This sheet closes the magnetic circuit round the twelve wound teeth of a servo motor, and hands torque and heat to the aluminium frame. All sizes are from the motor's axis.

- Outside: the frame's bore, 160 mm H6. The frame can be heated to 160 °C for fitting. In service both run at up to 110 °C, and the joint must still hold 71.6 N·m.
- Inside: twelve teeth at 30°, each 14 mm wide, with flat ends 74.02 mm from the axis. The finished winding reaches 73.0 mm.
- The pack is 102 mm long. Between teeth it carries 1.0 mWb peak, at up to 208 Hz.

The teeth are already wound when this part goes over them. The number of sheets follows from your thickness; there are 8,000 motors a year.

At 208 Hz, 0.5 mm M400-50A keeps eddy loss moderate, and 204 sheets make the 102 mm pack. At 1.6 million sheets a year they are stamped, and the tooth sheet drops out of the middle of the same strip.

The outside is 160.25 mm, a 0.25 mm shrink fit. Aluminium outgrows steel by about 160 × 11×10⁻⁶ × 90 = 0.16 mm at 110 °C, so some 0.09 mm of grip remains. At 160 °C the frame opens by about 0.5 mm, enough to drop the pack in.

The 146.5 mm inside clears the winding by 0.25 mm. Twelve notches, 14.04 mm wide, take the tooth ends. Their floors lie at 74 mm, 0.02 mm inside the teeth, so the yoke is warmed to go on and then grips.

The ring is 6.9 mm wide between teeth: 1.0 mWb/(6.9 × 102 mm²) is about 1.4 T.

The part in FreeCAD (millimetres):

```python
"""Yoke lamination."""

import FreeCAD as App
import Part
from FreeCAD import Vector

REAR_SPIGOT_D = 160
SHEET_T = 0.5
STATOR_GRIP = 0.25
STATOR_OD = REAR_SPIGOT_D + STATOR_GRIP
YOKE_ID = 146.5
TEETH = 12
TOOTH_W = 14
TOOTH_TIP = 74
TOOTH_GRIP = 0.02


def disc(radius):
    return Part.Face(Part.Wire(Part.makeCircle(radius)))


def yoke_flat():
    """The outer sheet, with a notch that grips each tooth; the inner sheet is what falls out of it."""
    notch_w = TOOTH_W + 2 * TOOTH_GRIP
    notch = Part.makePlane(4, notch_w, Vector(TOOTH_TIP - 4, -notch_w / 2, 0))
    notches = [
        notch.rotated(Vector(0, 0, 0), Vector(0, 0, 1), i * 360 / TEETH)
        for i in range(TEETH)
    ]
    flat = disc(STATOR_OD / 2).cut([disc(YOKE_ID / 2)] + notches)
    return flat.Faces[0]


sheet = yoke_flat().extrude(Vector(0, 0, SHEET_T))

result = sheet
Part.show(result)
```
